Design the moving half of a microscope's focusing guide. Coordinates are in mm: y to the rear from the arm's back face, z up from the head's seat, x right from the middle.

- Arm: flat face, z -9.6 to -94, M3 threads at z -20 and -81.
- Aluminium focus block: a greased groove, 19 wide at y 0, widening at 60 degrees to its floor at y 5.5. It spans z -81 to -10.5. A loose strip on the left takes 2.7 of the width.
- Rack: 8 wide, front face at y 4.5, running the arm's full height, with M2.5 screws at z -13.8 and -89.5.
- Stop: an M4 dog-point screw at (7, -72) in x, z runs in a slot in the block and is set through the arm.

The arm moves from 4 down to 55 up; keep 28 engaged. It carries 20 N. Hard turns put 357 N on rack and stop. 3,000 a year.

Smooth focus depends on two flanks that are straight and parallel. I mill them in one set-up from brass C360, which cuts cleanly and runs well on greased aluminium.

The length follows from the stroke. With the arm 55 mm up, the slide's foot must still be 28 mm inside the block. Running from z = -10 to -94 it is 84 mm long, and 28.5 mm stays engaged.

The section is 5.5 mm thick and off-centre: at the arm it reaches 9.49 mm to the right but 6.79 mm to the left, where the loose strip goes. That leaves 0.02 mm in all for grease.

A groove 8.1 mm wide and 1 mm deep keeps the rack straight. The screws to the arm are countersunk in its floor, so the rack lies flat over them.

The stop screw's M4 thread goes right through, so a key can reach it from the arm's side. At 357 N this thread is still to be tested.

CAD program (CadQuery, mm):

```python
"""Dovetail slide."""

from math import radians, tan
import cadquery as cq

ARM_TOP = -10
ARM_FOOT = -94
DOVE_ROOT, DOVE_T, DOVE_ANGLE, DOVE_PLAY, DOVE_SCREWS = 19, 5.5, 60, 0.02, (-20, -81)  # the gib is set to leave only the grease film
GIB_T = 2.4
GIB_GAP = 0.3
RACK_W = 8
RACK_SINK = 1
RACK_SCREWS = (-13.8, -89.5)
STOP_AT = (7, -72)

DOVE_FLARE = DOVE_T / tan(radians(DOVE_ANGLE))
SLIDE_FLANKS = DOVE_ROOT / 2 - DOVE_PLAY / 2, DOVE_ROOT / 2 - GIB_GAP - GIB_T - DOVE_PLAY / 2  # right and left, at the root


def dovetail(right, left):
    return [(right, 0), (right + DOVE_FLARE, DOVE_T), (-left - DOVE_FLARE, DOVE_T), (-left, 0)]


slide = (
    cq.Workplane("XY", origin=(0, 0, ARM_FOOT))
    .polyline(dovetail(*SLIDE_FLANKS))
    .close()
    .extrude(ARM_TOP - ARM_FOOT)
)

rack_seat = cq.Workplane("XY", origin=(0, DOVE_T - RACK_SINK, ARM_FOOT)).box(
    RACK_W + 0.1, RACK_SINK, ARM_TOP - ARM_FOOT, centered=(True, False, False)
)
slide = slide.cut(rack_seat)

# In the ZX workplanes, points are (z, x).
slide = (
    slide.copyWorkplane(cq.Workplane("ZX", origin=(0, DOVE_T - RACK_SINK, 0)))
    .pushPoints([(z, 0) for z in DOVE_SCREWS])
    .cskHole(3.4, 6.9, 90)
)

# Threads are plain at their major diameter.
slide = (
    slide.copyWorkplane(cq.Workplane("ZX", origin=(0, DOVE_T, 0)))
    .pushPoints([(z, 0) for z in RACK_SCREWS])
    .hole(2.5)
)
slide = (
    slide.copyWorkplane(cq.Workplane("ZX", origin=(0, DOVE_T, 0)))
    .pushPoints([(STOP_AT[1], STOP_AT[0])])
    .hole(4)
)

result = slide
```
